- Keeps a 60 g battery pack from rattling in a robot with a fast fan.
- The pack is 56 × 17 × 30 mm, with edges rounded by 1.5 mm. It stands upright in a pocket that guides its sides.
- One pad goes under the pack, glued to the deck, and one on top, glued to the pack. Each gap is 1.4 mm high, measured from the pack's end face.
- The lower gap ends at a flat deck, the upper one at three narrow ribs of the shell, 18 mm apart, whose tips are 1.3 × 13 mm each.
- The pack's length and the ribs' height vary by a few tenths of a millimetre.
- The robot works upright on a window and is carried in any attitude.
- 60,000 pads a year.

The pad has to fill a gap that varies, and still push. Two pads 2 mm thick in two gaps of 1.4 mm are squeezed by 1.2 mm together, but not evenly: the deck bears on the whole lower pad, 700 mm², and the ribs on only some 50 mm² of the upper one. The pack rises until the ribs sink in by about 1 mm, or half the pad, and the lower pad is squeezed by only 0.1 to 0.2 mm. If the gaps open by 0.4 mm in all, 0.8 mm of squeeze is left, so both pads still push.

With the robot upside down, the ribs' 50 mm² carry the pack's 0.6 N, which makes 12 kPa. Ordinary soft foam would give way until the pack left the lower pad. The pads are therefore of closed-cell EPDM sponge, ASTM D1056 2A1, which bears at least 14 kPa at 25 % squeeze, or 0.5 mm.

The outline is 50 × 14 mm with R2 corners. The flat part of the pack's end is 53 × 14 mm, so the pad stays off the rounded edges and clear of the pocket's walls. It is long enough to lie under all three ribs, which span 36 mm, and it cushions the pack from their tips.

A flat shape with no holes is cut from sheet, self-adhesive on one face, on a steel-rule die. Both ends of the pack take the same piece.

CAD program (FreeCAD, mm):

```python
"""Battery pad."""

import FreeCAD as App
import Part
from FreeCAD import Vector

BATTERY_SIZE = (56, 17, 30)
BATTERY_PAD_T = 2


def rectangle(x0, x1, y0, y1, height, radius):
    """Makes a block on the XY plane with rounded upright edges."""
    block = Part.makeBox(x1 - x0, y1 - y0, height, Vector(x0, y0, 0))
    upright = [e for e in block.Edges if e.BoundBox.ZLength > height / 2]
    return block.makeFillet(radius, upright)


def battery_pad():
    return rectangle(3 - BATTERY_SIZE[0] / 2, BATTERY_SIZE[0] / 2 - 3, 1.5 - BATTERY_SIZE[1] / 2, BATTERY_SIZE[1] / 2 - 1.5, BATTERY_PAD_T, 2)


result = battery_pad()
Part.show(result)
```
